Mist must be kept out of a robot's shoulder, where a cast cover shuts the motor room. Design the seal between them. It stays on the cover when a fitter takes that off.

Measure from the shoulder axis, x right and y up as seen from outside. Both rims follow the outline laid round two circles: radius 105 about (0, 0) and radius 53 about (52, -120). The cover's rim is 5 mm wide, the housing's about 9 mm, both inward from that outline.

Three M5 screws pass at (-97, -5), (46, 86) and (52, -165). Round each is a steel ring, 9 mm across and 1 mm high, which sets the gap; the castings have bosses behind the rings, 18 mm across on the housing and 25 mm on the cover. IP54 is the aim, and 300 are needed a year.

With the gap held at 1 mm by the rings, closed-cell foam of 1.5 mm is pressed by a third, enough to follow two machined casting rims. Its adhesive side goes on the cover.

The band is 7 mm wide, from the common outline inward. That covers the cover's 5 mm rim and leaves 2 mm for placing it by hand.

A 9 mm ring does not fit in a 7 mm band, so the band has a round ear of 20 mm at each screw. The 9 mm hole then has 3.5 mm of foam outside it and 5.5 mm inside, of which 4.5 mm is pressed on the housing's 18 mm boss, and the seal runs unbroken round the screw. Laser cutting follows this shape from a drawing, with no die for 300 a year.

The model, in FreeCAD:

```python
"""Shoulder gasket."""

import math
import FreeCAD as App
import Part
from FreeCAD import Vector

SHOULDER_X, SHOULDER_Z = -165, 430
GASKET_FREE = 1.5  # self-adhesive closed-cell foam, as cut
LIMITERS = {3: (3.2, 6), 4: (4.3, 8), 5: (5.3, 9)}  # steel rings in the gaskets, bonded to the covers: the screws clamp through them


def polar(radius, angle):
    return Vector(radius * math.cos(math.radians(angle)), radius * math.sin(math.radians(angle)), 0)


TURRET_WALL = 9
BARREL_R = 107
SHOULDER_SEAM = -98
DROP = [(SHOULDER_X, SHOULDER_Z, BARREL_R), (SHOULDER_X + BARREL_R - 55, 310, 55)]  # x, z and radius in the robot's frame, where z is up: the housing's outline, which its draft brings in by 2 at the seam
COVER_BOSS = 20  # across each ear of the gasket; this cover's own bosses are 5 wider
SHOULDER_COVER = [(SHOULDER_SEAM, 2), (-144, 8), (-186, 37)]  # place along the shoulder axis, and how far inside the outline of DROP
SHOULDER_BOLTS = (5, [polar(97, 183), polar(97, 62), Vector(52, -165, 0)])  # size and spots


def band(circles, inset=0):
    """The face inside a band laid anticlockwise round (u, v, radius)."""
    circles = [(Vector(u, v, 0), radius - inset) for u, v, radius in circles]
    normals = []
    for (a, ra), (b, rb) in zip(circles, circles[1:] + circles[:1]):
        normals.append(math.degrees(math.atan2((b - a).y, (b - a).x) - math.acos((ra - rb) / (b - a).Length)))
    edges = []
    for k, (centre, radius) in enumerate(circles):
        start, end = normals[k - 1], normals[k]
        sweep = (end - start) % 360
        edges.append(Part.Arc(*(centre + polar(radius, start + sweep * share) for share in (0, 0.5, 1))).toShape())
        following, size = circles[(k + 1) % len(circles)]
        edges.append(Part.LineSegment(centre + polar(radius, end), following + polar(size, end)).toShape())
    return Part.Face(Part.Wire(edges))


def pegs(d, height, spots):
    return [Part.makeCylinder(d / 2, height, spot) for spot in spots]


def cover_gasket(bolts, outside, inside):
    """A rim with an ear at each screw."""
    size, spots = bolts
    window = inside.extrude(Vector(0, 0, GASKET_FREE))
    for ear in pegs(COVER_BOSS, GASKET_FREE, spots):
        window = window.cut(ear)
    gasket = outside.extrude(Vector(0, 0, GASKET_FREE)).cut(window)
    for hole in pegs(LIMITERS[size][1], GASKET_FREE, spots):
        gasket = gasket.cut(hole)
    return gasket.removeSplitter()


about_j2 = [(x - SHOULDER_X, z - SHOULDER_Z, r) for x, z, r in DROP]

result = cover_gasket(SHOULDER_BOLTS, band(about_j2, SHOULDER_COVER[0][1]), band(about_j2, TURRET_WALL))
Part.show(result)
```
